When a wearable chair's leg folds up behind the thigh, it should land softly and without a clack. This part sits on the back of the leg's tube and takes that landing.

- Tube: oval, 12 mm flat between 17.3 mm radii. A 7 mm hole goes through its back wall on the middle line, 155 mm from the knee axis. The wall is 3.1 mm thick there.
- Behind the wall, 4 mm is free on the hole's axis; a sliding strut passes beyond that.
- Landing: a nylon rib, 3 mm wide, on the middle line. With the leg folded it lies 35.2 mm from the tube's axis at 143 mm from the knee, and recedes by 0.13 mm per mm farther from the knee.
- Load: the swing of a leg of about half a kilogram, many times a day.
- Fitted by hand, without glue or tools. Indoors, with sweat and damp cloths.
- Quantity: 40,000 a year.

The landing rib is nearest at the knee end, so that edge touches first. I lean the block's top 3 mm toward the knee, which puts its upper edge 143 mm from the axis, and make it 35.2 mm high from the tube's axis.

EPDM suits an exposed part that is wiped and sweated on. It is pressed in a shut mould whose core carries the tube's curve, so the base sits on the oval without rocking. The base is a 30 × 28 mm plinth, and the block steps in by about 2 mm a side and tapers to 22 × 18 mm.

A solid block would be stiff and heavy, so it is hollow round its stem, with walls from about 4 mm at the base to about 2.5 mm near the top. The 7 mm stem fills the hole. Behind the wall it swells to an 8.4 mm barb, 3 mm long, which fits the 4 mm of free room. The barb tapers, so a thumb can push it through, and it strips from the mould because it is rubber.

The model, in FreeCAD:

```python
"""Bumper. The origin lies on the tube's axis, level with the hole, 155 mm from the knee axis; z points to the knee, and the tube's back wall lies toward -y. BUMPER_Z and the tube's heights count from the knee axis."""

import math
import FreeCAD as App
import Part
from FreeCAD import Vector

PLAY = 0.2  # a side, between mouldings that slide
FOLD = 176  # degrees that the leg swings from straight to folded
BEAM_REAR = (17.6, 20)
BEAM_REAR_TOP = (26.8, 172)
FLAT = 12  # the straight part of the oval section
TUBE_TOP, TUBE_WAIST, TUBE_END = -75, -110, -400
TUBE_R = 17
MOUTH_R = 19
COLLAR_R, COLLAR_Z = 21.4, (-352, -380)  # at the mouth the back wall swells to a collar, on which the strut prises
BUMPER_Z, BUMPER_BASE, BUMPER_TOP, BUMPER_LEAN, BUMPER_SKIRT = -155, (30, 28), (22, 18), 3, (13, 22)
BUMPER_STEP = 2.5  # the block stands on a wider plinth
BUMPER_WALL, STEM_D, BARB_D, BARB_L = 3.5, 7, 8.4, 3
STRUT_R = 14


def beam_rear(z):
    (y0, z0), (y1, z1) = BEAM_REAR, BEAM_REAR_TOP
    return y0 + (y1 - y0) * max(z - z0, 0) / (z1 - z0)


def tube_radius(z):
    return TUBE_R + (MOUTH_R - TUBE_R) * max(TUBE_WAIST - z, 0) / (TUBE_WAIST - TUBE_END)


def bumper_height():
    """From the tube's axis to the bumper's top, whose upper edge lands on the beam when the leg is folded."""
    reach, gap = -(BUMPER_Z + BUMPER_LEAN + BUMPER_TOP[1] / 2), math.radians(180 - FOLD)
    height = TUBE_R
    for _ in range(3):
        height = (beam_rear(reach * math.cos(gap) + height * math.sin(gap)) + reach * math.sin(gap)) / math.cos(gap)
    return height


def tube_section(z, back=None):
    """The tube's oval at z; its back half may be deeper."""
    radius = tube_radius(z)
    edge = FLAT / 2 + radius
    diagonal = math.sqrt(0.5)
    edges = []
    for side, depth in ((1, -(back or radius)), (-1, radius)):
        flat = edge - abs(depth)
        bulge = flat + abs(depth) * diagonal
        start, end = Vector(-side * flat, depth, z), Vector(side * flat, depth, z)
        edges.append(Part.Arc(Vector(-side * edge, 0, z), Vector(-side * bulge, depth * diagonal, z), start).toShape())
        edges.append(Part.LineSegment(start, end).toShape())
        edges.append(Part.Arc(end, Vector(side * bulge, depth * diagonal, z), Vector(side * edge, 0, z)).toShape())
    return Part.Wire(edges)


def tube_skin():
    shank = [tube_section(z) for z in (TUBE_TOP + 1, TUBE_WAIST, COLLAR_Z[0])]
    collar = [tube_section(z, COLLAR_R) for z in (COLLAR_Z[1], TUBE_END)]
    return Part.makeLoft(shank + collar, True, True)


def bumper_section(size, lean, y, wall=0):
    """A rounded rectangle at y, with x across and z up."""
    radius = size[1] / 3 - 3.5 - wall / 3
    x, z = size[0] / 2 - wall - radius, size[1] / 2 - wall - radius
    corners = []
    for i, (cx, cz) in enumerate([(x, z), (-x, z), (-x, -z), (x, -z)]):
        angles = [math.radians(90 * i + a) for a in (0, 45, 90)]
        corners.append([Vector(cx + radius * math.cos(a), y, lean + cz + radius * math.sin(a)) for a in angles])
    edges = []
    for i in range(4):
        edges.append(Part.LineSegment(corners[i - 1][2], corners[i][0]).toShape())
        edges.append(Part.Arc(*corners[i]).toShape())
    return Part.Wire(edges)


top, seat, inside = -bumper_height(), -tube_radius(BUMPER_Z) - 0.05, 0.1 - STRUT_R - PLAY
waist = [s - 1 for s in BUMPER_BASE]
plinth = Part.makeLoft([bumper_section(BUMPER_BASE, 0, -BUMPER_SKIRT[0]), bumper_section(waist, 0, -BUMPER_SKIRT[1])], True, True)
block = Part.makeLoft([bumper_section([s - 2 * BUMPER_STEP for s in BUMPER_BASE], 0.5, -BUMPER_SKIRT[1]), bumper_section(BUMPER_TOP, BUMPER_LEAN, top)], True, True)
cavity = Part.makeLoft([bumper_section(waist, 0, -BUMPER_SKIRT[0], BUMPER_WALL), bumper_section(BUMPER_TOP, 1.5, top + BUMPER_WALL + 1, 2)], True, True)
bumper = plinth.fuse(block).removeSplitter().cut(cavity)
bumper = bumper.cut(tube_skin().translated(Vector(0, 0, -BUMPER_Z)))

# barbed stem
points = [(0, top + 1), (BARB_D / 2 + 1, top + 1), (BARB_D / 2 + 0.6, seat), (STEM_D / 2, seat), (STEM_D / 2, inside), (BARB_D / 2, inside), (STEM_D / 2 - 1, inside + BARB_L), (0, inside + BARB_L)]
profile = Part.Face(Part.makePolygon([Vector(x, y, 0) for x, y in points + points[:1]]))
stem = profile.revolve(Vector(0, 0, 0), Vector(0, 1, 0), 360)

result = bumper.fuse(stem).removeSplitter()
Part.show(result)
```
